This piece joins the ball nut of an electric cylinder to its hollow rod and slides in a 50 mm bore. The datum is the nut flange's upper face.

- Nut: body 28 mm, 40 long; six M5 on a 38 circle at 0, 45, 135, 180, 225 and 315°, reaching 8.6 mm in.
- Rod: M22 x 1 foot from 40.5 to 51.5 mm, then 25 mm across, seated at 51.5.
- Split wear band 50 x 47 x 15 and magnet ring 48 x 40 x 4.
- Bonded front buffer 42 x 30 x 8, standing on the far face at 52.5; it needs centring and 4 mm of squeeze.
- Acetal key, 8 wide, 16 long, 10 high, running in a keyway that ends 27.5 mm from the axis, at the front.

Air must pass the piston and get into the rod. Thrust is 4 kN both ways. 600 a year.

The rod must stand true to the wear band, so its 25 H7 pilot, shoulder and M22 x 1 thread are turned in one chucking with the band's groove. The material is 6061-T6, with a 49 mm body.

The nut's seat is 28.03 mm and 40.5 deep, so the nut's end stays 0.5 clear and the flange seats. The M5 threads are 12 mm deep. The band sits at 4 mm and the magnet at 43.5, which leaves room between them for the key's pocket. The pocket floor lies 17 mm from the axis, 3 mm outside the nut's bore. The key then ends at 27 mm, inside the keyway, which keeps it from falling out.

A flat 21.5 mm from the axis lets air by. A 3 mm cross hole leads it to the gap above the nut and so into the rod. The 29.7 mm neck centres the buffer and is 4 mm high, half the buffer's thickness.

CAD program (build123d, mm):

```python
"""Piston."""

import math
from build123d import *

SLIP = 0.03  # play of spigots and close seats
BOND = 0.3  # room for glue inside the bumpers
PITCH = {3: 0.5, 4: 0.7, 5: 0.8, 6: 1, 8: 1.25}  # coarse threads
CORE = {3: 2.5, 4: 3.3, 5: 4.2, 6: 5, 8: 6.8}  # tap drills
BORE = 50
NUT_D = 28
NUT_PCD = 38
NUT_HOLES = [(NUT_PCD / 2 * math.cos(math.radians(a)), NUT_PCD / 2 * math.sin(math.radians(a))) for a in (0, 45, 135, 180, 225, 315)]
FRONT_BUMPER = (42, 30, 8)
PISTON_D, PISTON_L, PISTON_SEAT, NECK_L = 49, 56.5, 40.5, 4
BAND_AT, BAND_W, BAND_ID, BAND_PLAY = 4, 15, 47, 0.1
VENT_FLAT, VENT_D, VENT_END = 21.5, 3, 12  # air passes the piston on a flat, and enters the rod by a cross hole
SLIDE_AT, SLIDE_L, SLIDE_W, SLIDE_H, SLIDE_FLOOR = 30, 16, 8, 10, 17  # the slide key keeps the nut's grease nipple under the port in the barrel's wall
MAGNET_AT = 43.5
MAGNET_ID = 40
MAGNET_T = 4
ROD_D = 25
ROD_FOOT = 22
ROD_PILOT = 5
UP = (Align.CENTER, Align.CENTER, Align.MIN)
FLIP = Rot(180, 0, 0)
BLIND = {"cover": 9, "tension": 11, "box": 10.5, "retainer": 12, "nut": 12}  # depths of blind threads


def drilled_depth(d, thread):
    """A blind hole is drilled three pitches deeper than its thread."""
    return thread + 3 * PITCH[d]


def tapped_hole(d, thread):
    """The metal that a blind thread takes away, from z = 0 downward."""
    core, depth = CORE[d] / 2, drilled_depth(d, thread)
    return turned([(0, 0), (d / 2, 0), (d / 2, -thread), (core, -thread), (core, -depth), (0, -depth - core * math.tan(math.radians(20)))])


def turned(profile):
    with BuildPart() as part:
        with BuildSketch(Plane.XZ):
            Polygon(*profile, align=None)
        revolve(axis=Axis.Z)
    return part.part


def ring(outside, inside, height):
    with BuildPart() as part:
        Cylinder(outside / 2, height, align=UP)
        Hole(inside / 2)
    return part.part


with BuildPart() as piston:
    Cylinder(PISTON_D / 2, PISTON_L - NECK_L, align=UP)
    Cylinder((FRONT_BUMPER[1] - BOND) / 2, PISTON_L, align=UP)
    for z, root, width in ((BAND_AT, BAND_ID, BAND_W), (MAGNET_AT, MAGNET_ID, MAGNET_T)):
        with Locations((0, 0, z)):
            add(ring(BORE, root, width + 2 * BAND_PLAY), mode=Mode.SUBTRACT)
    with Locations((0, 0, PISTON_L)):
        Hole(ROD_D / 2, ROD_PILOT)  # H7: it centres the rod on its ground outside
    with Locations(FLIP):
        CounterBoreHole(ROD_FOOT / 2, (NUT_D + SLIP) / 2, PISTON_SEAT)  # seat for ball nut 16, then M22 x 1
        with Locations(*NUT_HOLES):
            add(tapped_hole(5, BLIND["nut"]), mode=Mode.SUBTRACT)
    split(bisect_by=Plane.XZ.offset(VENT_FLAT), keep=Keep.BOTTOM)
    with Locations(Pos(0, -VENT_FLAT, PISTON_SEAT) * Rot(90, 0, 0)):
        Hole(VENT_D / 2, VENT_FLAT - VENT_END)
    with BuildSketch(Plane.XZ.offset(SLIDE_FLOOR)):
        with Locations((0, SLIDE_AT)):
            SlotOverall(SLIDE_L + SLIP, SLIDE_W + SLIP, rotation=90)
    extrude(amount=SLIDE_H, mode=Mode.SUBTRACT)

result = piston.part
```
